- Carries a track's drive sprocket on the shaft of a hydraulic wheel motor, and keeps sludge from the motor's nose.
- Distances run outward from the motor's mounting face.
- Motor nose: 70 mm in diameter, out to 60.
- Shaft: shoulder at 63, then a spline 6 × 26 × 32 (ISO 14) to 99, then an M20 thread. A nut and cap press the hub against the shoulder. The cap's rim starts at 75, and its recess, 54.2 mm wide, takes the hub's end from there to 100.
- Seal: 70 × 90 × 10, running on the nose.
- Sprocket: 20 mm thick, from 35 to 55, bore 104.4, nine 9 mm holes on a 120 mm circle; M8 × 30 screws enter from the motor's side.
- Peak torque 470 N m, either way. The motor's bearings take the belt's pull.
- Needed: 40 a year.

Torque has to pass from a small spline to a wide sprocket, around a seal. One turned piece of 304 does all three, with the spline broached.

The hub is 74 mm long and ends at 100, just past the spline, so the cap bears on the hub and not on the shaft. The spline is engaged over 36 mm: 470 N m / 14.5 mm over six teeth of 3 × 36 mm gives 50 MPa.

Toward the motor the hub opens into a skirt of 104 mm that reaches back over the nose. The seal sits in its mouth, in a 90 mm seat with 7 mm of wall round it. The skirt also centres the sprocket.

A flange of 138 × 19 mm backs the sprocket. Its nine M8 holes are blind, threaded 12 mm deep, so the outer face stays closed to sludge. Each screw's share of the torque is 470 / 0.06 / 9 = 870 N.

CAD program (CadQuery, mm):

```python
"""Sprocket hub. z runs outward from the skirt's mouth, which is 26 out from the motor's mounting face.

Sizes named _S are distances from the machine's middle plane, which lies 95 inside that face.
"""

import cadquery as cq

TRACK_S = 140
SHAFT_SHOULDER_S = 158
TRACK_SPLINE = (6, 26, 32, 6)
TRACK_SEAL = (70, 90, 10)  # DIN 3760 A
TEETH = 9
SPROCKET_T = 20
SPROCKET_SCREWS, SPROCKET_SCREW_R = TEETH, 60
HUB_S, HUB_L, HUB_SKIRT_D, HUB_FLANGE_D, HUB_FLANGE_T, HUB_BOSS_D = 121, 74, 104, 138, 19, 54
HUB_FLANGE_AT = TRACK_S + SPROCKET_T / 2 - HUB_S
PITCH = {6: 1, 8: 1.25, 10: 1.5, 12: 1.75, 16: 2}


def turned(*profile):
    """Revolves (radius, z) corners about z."""
    return cq.Workplane("XZ").polyline(profile).close().revolve(360, (0, 0), (0, 1))


def tapped(d, depth):
    """A blind tapped hole up from the origin; the drill goes three pitches deeper."""
    core, deep = (d - PITCH[d]) / 2, depth + 3 * PITCH[d]
    return turned((0, 0), (d / 2, 0), (d / 2, depth), (core, depth), (core, deep), (0, deep + 0.36 * core))


def spline_grooves(size, length):
    """The grooves of a straight-sided spline along z; they start inside its root."""
    count, _, tip, width = size
    reach = tip / 2 + 0.2
    return cq.Workplane("XY").polarArray(0.75 * reach, 0, 360, count).rect(reach / 2, width).extrude(length)


HUB_THREAD = 12

skirt, flange, boss, bore, seal = HUB_SKIRT_D / 2, HUB_FLANGE_D / 2, HUB_BOSS_D / 2, TRACK_SPLINE[1] / 2, TRACK_SEAL[1] / 2
face, floor, seat = HUB_FLANGE_AT + HUB_FLANGE_T, SHAFT_SHOULDER_S - HUB_S, TRACK_SEAL[2] + 1

hub = turned(
    (seal + 1, 0), (skirt - 1, 0), (skirt, 1), (skirt, HUB_FLANGE_AT), (flange, HUB_FLANGE_AT), (flange, face - 1.5), (flange - 1.5, face),
    (boss, face), (boss, HUB_L - 1), (boss - 1, HUB_L), (bore, HUB_L), (bore, floor + 0.5), (bore + 0.5, floor),
    (seal - 6, floor), (seal - 6, seat), (seal, seat), (seal, 1),
)
hub = hub.cut(spline_grooves(TRACK_SPLINE, HUB_L))

screw_hole = tapped(8, HUB_THREAD).val()
screw_holes = (
    cq.Workplane("XY", origin=(0, 0, HUB_FLANGE_AT))
    .polarArray(SPROCKET_SCREW_R, 0, 360, SPROCKET_SCREWS)
    .eachpoint(lambda loc: screw_hole.moved(loc))
)
result = hub.cut(screw_holes)
```
